Two links of a hand-operated toggle press share an 11.95 mm pin at one end and straddle an 8.4 mm thick handle at the other. This piece keeps them parallel at the pin end, where their eyes are 17 mm across and nothing else fills the gap. The links may stand at most 8.8 mm apart, and the end of the slot around them lies 12 mm from the pin's axis. It carries no crimping load, only light side pushes as the links swing 20°, in grease and site dust. The yearly need is 3,000.

With no crimping load to carry, a plain ring will do, turned, drilled and parted from free-cutting 11SMnPb30 bar and blackened.

Its length is 8.4 mm, the same as the handle's thickness, so the links stay parallel with 0.4 mm of total play. The outside is 17 mm, matching the link eyes; that supports their faces almost to the rim and stays 3.5 mm clear of the slot's end. The bore is 12.2 mm, a loose 0.25 mm over the pin, so the ring needs no reaming or grinding. The outer edges are chamfered 0.5 mm.

CAD program (build123d, mm):

```python
"""Spacer."""

from build123d import *

PIN_CHAMFER = 0.5
TONGUE_T = 8.4
SPACER_D, SPACER_BORE = 17, 12.2
d = SPACER_D
length = TONGUE_T
edge = PIN_CHAMFER
bore = SPACER_BORE
align = Align.CENTER

with BuildPart() as part:
    Cylinder(d / 2, length, align=align)
    chamfer(part.edges().filter_by(GeomType.CIRCLE), edge)
    if bore:
        Hole(bore / 2)

result = part.part
```
